A crossed roller bearing is filled through a radial hole in its outer ring, and this part closes the hole afterwards. It must complete the roller track so that rollers pass without a bump.

Distances are from the bearing's axis. The hole is 8.5 mm in diameter and runs from the ring's 66 mm bore to its 89 mm outside, which fits a machine bore, so nothing may stand proud. The track is a 90° vee for 5 mm rollers on a 65 mm circle, centred on the hole. A 2.5 mm pin, pressed into the ring parallel to the bearing's axis, crosses the hole's centre line at 41.6 mm. The pin's hole is blind, 13.8 mm deep from the ring's back face.

The worst roller presses with about 1.5 kN at 45°. Grease must stay in and splashes out. Each bearing takes one, 1,200 a year.

Rollers run over this piece as over the ring, so it gets the same 100Cr6, hardened through. It is turned, then ground round to 8.49 mm, a close slide in the hole. Its vee is milled with stock and finished by grinding with the ring's track while the plug is pinned in place, so the two surfaces meet.

The plug then comes out so that the ring can be filled, but the pin can't be driven from its blind hole. The ring's designer is asked for a 2 mm drift hole from the ring's front face into the pin's hole; the O-ring lies between it and the grease. The plug would also go back half a turn round, and as the ground vee is never quite central on it, the rollers would then meet a step. So its outer end has a dot 1 mm across, drilled before hardening, which is set toward the ring's front face for grinding and again when the plug goes back. From the grinding on, the two stay together.

The roller's outward push is 1,500 × cos 45° = 1.06 kN. The pin takes it in double shear: 1,060 / (2 × 4.9 mm²) = 108 MPa. The cross hole is 0.02 mm over the pin, so the pin slides through the plug and grips only in the ring.

Between vee and pin a groove 1.3 mm wide, with a 6.9 mm root, holds an O-ring of 1 mm cord. The room of 0.8 mm squeezes it by a fifth. On its way in it passes the two mouths of the pin's hole in the ring, where it can swell out by 0.2 mm and be cut by a sharp edge; the ring's designer is asked to round both edges by 0.2 mm. The outer end stops at 43.8 mm, 0.7 mm inside the ring's 89 mm diameter.

The model, in FreeCAD:

```python
"""Loading plug. Closes the loading hole; it is hardened, pinned into its ring and ground with the track, which it completes.

Z is the bearing's axis, with z = 0 on the ring's back face; X runs outward, and the hole's centre line lies at z = 7.
"""

import math
import FreeCAD as App
import Part
from FreeCAD import Vector

EDGE, LEAD_IN = 0.3, 0.5  # chamfer of the outer end; how much smaller than the ring's bore the vee's cut starts
PILOT_PLAY = 0.01  # comes off the plug's diameter, which is so drawn in the middle of its band
PIN_FIT = 0.02  # stock reamers, this far under a pin to press it and over it to let it slide
RING_BORE = 66
TRACK_D, TRACK_Z = 65, 7
ROLLER_D = 5
TRACK_HALF = ROLLER_D / math.sqrt(2)  # half the diagonal of the square track
RELIEF_W, RELIEF_DEPTH = 1, 0.2  # wheel relief at the bottom of each vee
LOADING_D = 8.5
LOADING_END = 43.8
LOADING_GLAND_AT = 38.5
LOADING_GLAND_D = 6.9
LOADING_GLAND_W = 1.3
PLUG_PIN_D = 2.5
PLUG_PIN_AT = 41.6
DOT_D, DOT_DEPTH, DOT_AT = 1, 0.3, 2.5  # drilled before hardening, off the centre toward the ring's front face


def half_section(*corners):
    """Half of a turned section in XZ. A corner is (diameter, z)."""
    points = [Vector(d / 2, 0, z) for d, z in corners]
    return Part.Face(Part.makePolygon(points + points[:1]))


def track(land_d, stock=0):
    """Corners of the 90 degree roller track in the land of that diameter, from back to front, with grinding stock."""
    way = math.copysign(1, land_d - TRACK_D)
    half = TRACK_HALF - stock * math.sqrt(2)
    mouth = half - abs(land_d - TRACK_D) / 2
    throat, floor = TRACK_D + way * (2 * half - RELIEF_W), TRACK_D + way * 2 * (TRACK_HALF + RELIEF_DEPTH)
    flank = [(land_d, mouth), (throat, RELIEF_W / 2), (floor, RELIEF_W / 2)]
    return [(d, TRACK_Z - h) for d, h in flank] + [(d, TRACK_Z + h) for d, h in flank[::-1]]


def turn(*corners):
    """A turned shape on the bearing's axis. A corner is (diameter, z)."""
    return half_section(*corners).revolve(Vector(0, 0, 0), Vector(0, 0, 1), 360)


def along_loading_hole(*corners):
    """A turned shape on the loading hole's axis. A corner is (diameter, distance from the bearing's axis)."""
    turned = turn(*corners)
    turned.Placement = App.Placement(Vector(0, 0, TRACK_Z), App.Rotation(Vector(0, 1, 0), 90))
    return turned


vee, d = track(RING_BORE - LEAD_IN), LOADING_D - PILOT_PLAY
x0, x1 = LOADING_GLAND_AT - LOADING_GLAND_W / 2, LOADING_GLAND_AT + LOADING_GLAND_W / 2
gland = [(d, x0), (LOADING_GLAND_D, x0), (LOADING_GLAND_D, x1), (d, x1)]
outer_end = [(d, LOADING_END - EDGE), (d - 2 * EDGE, LOADING_END), (0, LOADING_END)]

plug = along_loading_hole((0, RING_BORE / 2), (d, RING_BORE / 2), *gland, *outer_end)
plug = plug.cut(turn(*vee))
plug = plug.cut(Part.makeCylinder((PLUG_PIN_D + PIN_FIT) / 2, 2 * LOADING_D, Vector(PLUG_PIN_AT, 0, TRACK_Z - LOADING_D)))
# shows which way round the vee was ground
dot = Part.makeCone(0, DOT_D / 2, DOT_DEPTH, Vector(LOADING_END - DOT_DEPTH, 0, TRACK_Z + DOT_AT), Vector(1, 0, 0))
plug = plug.cut(dot)

result = plug
Part.show(result)
```
